- Ties the column of a two-armed robot stand to a bench.
- Datum: the column's axis on the bench top, x along the stand's long side.
- Bench studs: M8, 22 mm high, at 190 and 130 mm radius ±24° from x, and at 160 mm ±35°; the same again at 180°. Washers are 1.6 mm thick, nuts 9.2 mm high.
- The stand must turn 5° either way on the studs.
- Welded on top: a 108 × 4 mm tube on the axis, and four 10 mm ribs along ±x and ±y, out to 111 mm radius.
- The tube's inside must breathe while the stand is coated hot.
- Load: 270 N m overturning at rest, rising and falling as the arms shake.
- Room on the bench: 500 × 350 mm. Splashes and dust.
- 500 a year.

The studs set the thickness. Of their 22 mm, washer and nut take 10.8, which leaves 11.2, so I use 10 mm plate and the thread still shows above the nut. S235 welds well to the column, and a laser cuts outline and slots in one go without tooling.

Round holes would fix the stand's angle, so the studs stand in 9 mm wide arc slots. The 160 mm slots decide the turn: they run to ±42° for studs at ±35°, which gives 7° each way. Four more slots on a 100 mm radius take none of these studs.

The plate is 450 × 300 mm with 120 mm corner radii, and at least 25 mm of steel stays outside the outer slots. About the front edge, the six rear studs share 270 N m at some 0.22 m, roughly 200 N each, which is little for M8. A 20 mm hole in the middle vents the column.

The model, in CadQuery:

```python
"""Foot plate."""

import math
import cadquery as cq

FOOT_L, FOOT_W, FOOT_T, FOOT_CORNER = 450, 300, 10, 120
FOOT_SLOT_W = 9
FOOT_SLOTS = [(190, -32, 32), (160, -42, 42), (130, 14, 56), (130, -56, -14), (100, 20, 58), (100, -58, -20)]  # radius, from and to angle
FOOT_VENT_D = 20


def polar(r, angle):
    return r * math.cos(math.radians(angle)), r * math.sin(math.radians(angle))


def arc_slot(r, start, end, width):
    middle = (start + end) / 2
    outer, inner = r + width / 2, r - width / 2
    return (
        cq.Workplane("XY")
        .moveTo(*polar(outer, start))
        .threePointArc(polar(outer, middle), polar(outer, end))
        .tangentArcPoint(polar(inner, end), relative=False)
        .threePointArc(polar(inner, middle), polar(inner, start))
        .tangentArcPoint(polar(outer, start), relative=False)
        .close()
        .extrude(FOOT_T)
    )


plate = (
    cq.Workplane("XY")
    .box(FOOT_L, FOOT_W, FOOT_T, centered=(True, True, False))
    .edges("|Z")
    .fillet(FOOT_CORNER)
    .faces(">Z")
    .workplane(origin=(0, 0, FOOT_T))
    .hole(FOOT_VENT_D)
)
for side in (0, 180):
    for r, start, end in FOOT_SLOTS:
        plate = plate.cut(arc_slot(r, side + start, side + end, FOOT_SLOT_W))

result = plate
```
